On a toy robot's 1.5 mm axle, a hub takes the drive from a gear and hands it to the axle, which turns the far wheel, and to a sliding clutch disc; all distances run outward from the robot's mid-plane. The gear's face, at 3.7 mm, has six 45 degree ridges 0.4 mm high and 0.2 mm wide on top, between radii of 1.4 and 2.4 mm, pressed on with 2.2 N, and they must ride out at about 6 mN m. The axle has a stop flange 2.4 mm across that ends at 4.4 mm, the housing offers a 5.15 mm hole from 4.0 to 5.2 mm, and the disc, at 7.9 mm, has a hole 3.95 mm across with flats 3.25 mm apart and is pushed outward by a spring 4.5 mm across and 4.4 mm long when free. The loose wheel beyond leaves a room 4.2 mm across up to 11.45 mm; the hub turns greased at 183 rpm, and we need 200,000 a year.

One acetal moulding does three jobs in a row: clutch face, bearing and key.

The inner end has six grooves that match the gear's ridges, and a 2.6 mm recess that lets the hub go home on the axle's flange. The 5 mm journal runs from 3.75 to 5.6 mm, through the housing's wall, and its shoulder seats the spring.

From there a 3.8 mm shank with two flats 3.1 mm apart carries the disc. It is 5.6 mm long, so the free spring still leaves the disc 1.2 mm of key and cannot push it off in assembly. Nothing else holds the disc until the loose wheel is on and a collar is pressed onto the axle behind it, so the key must point up till then. A 0.3 mm chamfer helps it on.

The 1.45 mm bore grips the axle over some 6.5 mm. At its surface 6 mN m is only 8 N. The mould opens along the axis, and the gate is sunk 0.6 mm into the key's end, where its stub touches nothing.

The model, in FreeCAD:

```python
"""Axle hub. The axle's right journal, with the grooves of the overload clutch on one end and the clutch disc's key on the other.

z = 0 is the robot's mid-plane, and outward is -z.
"""

import math
import FreeCAD as App
import Part
from FreeCAD import Vector

AXLE_D = 1.5
PRESS = 0.05
GEAR_BACK = -3.7
JOURNAL_D = 5
JOURNAL_END = -5.6
KEY_D = 3.8
KEY_FLATS = 3.1
KEY_END = -11.2
AXLE_FLANGE = 2.4
AXLE_FLANGE_X = -4.4
RIDGES, RIDGE_H, RIDGE_TOP, RIDGE_BORE = 6, 0.4, 0.2, 2.8
GATE_SINK = 0.6
LEAD = 0.3


def rod(d, start, end):
    """A round of diameter d from depth start down to depth end."""
    return Part.makeCylinder(d / 2, start - end, Vector(0, 0, end))


def pin(d, start, end):
    """Feature: a pin with a lead-in at its end."""
    tip = Part.makeCone(d / 2 - 0.2, d / 2, LEAD, Vector(0, 0, end))
    return rod(d, start, end + LEAD).fuse(tip)


def socket(d, start, end):
    """Feature: a hole with a lead-in at its mouth."""
    mouth = Part.makeCone(d / 2, d / 2 + 0.15, LEAD, Vector(0, 0, start - LEAD))
    return rod(d, start, end).fuse(mouth)


def keyed(start, end):
    """The hub with two flats that the clutch disc slides on."""
    r, y = KEY_D / 2, KEY_FLATS / 2
    x = math.sqrt(r**2 - y**2)
    a, b = Vector(x, -y, end), Vector(x, y, end)
    c, d = Vector(-x, y, end), Vector(-x, -y, end)
    wire = Part.Wire([
        Part.Arc(a, Vector(r, 0, end), b).toShape(),
        Part.LineSegment(b, c).toShape(),
        Part.Arc(c, Vector(-r, 0, end), d).toShape(),
        Part.LineSegment(d, a).toShape(),
    ])
    return Part.Face(wire).extrude(Vector(0, 0, start - end))


def ridges(face):
    """The overload clutch's ridges, from that face toward the hub."""
    foot = RIDGE_TOP / 2 + RIDGE_H
    x = RIDGE_BORE / 2 - 0.3
    profile = Part.makePolygon([
        Vector(x, -foot, face),
        Vector(x, -RIDGE_TOP / 2, face - RIDGE_H),
        Vector(x, RIDGE_TOP / 2, face - RIDGE_H),
        Vector(x, foot, face),
        Vector(x, -foot, face),
    ])
    ridge = Part.Face(profile).extrude(Vector(JOURNAL_D - x, 0, 0))
    return [ridge.rotated(Vector(0, 0, 0), Vector(0, 0, 1), 360 * k / RIDGES) for k in range(RIDGES)]


face = GEAR_BACK - 0.05
key = keyed(JOURNAL_END, KEY_END)
key = key.makeChamfer(0.3, [e for e in key.Edges if abs(e.CenterOfMass.z - KEY_END) < 1e-4])
hub = pin(JOURNAL_D, face, JOURNAL_END).fuse(key).removeSplitter()
for ridge in ridges(GEAR_BACK):
    hub = hub.cut(ridge)
hub = hub.cut(rod(AXLE_FLANGE + 0.2, face, AXLE_FLANGE_X))
hub = hub.cut(socket(AXLE_D - PRESS, AXLE_FLANGE_X, KEY_END))
hub = hub.cut(Part.makeBox(KEY_D, 1, GATE_SINK, Vector(0, -0.5, KEY_END)))  # sinks the gate

result = hub.removeSplitter()
Part.show(result)
```
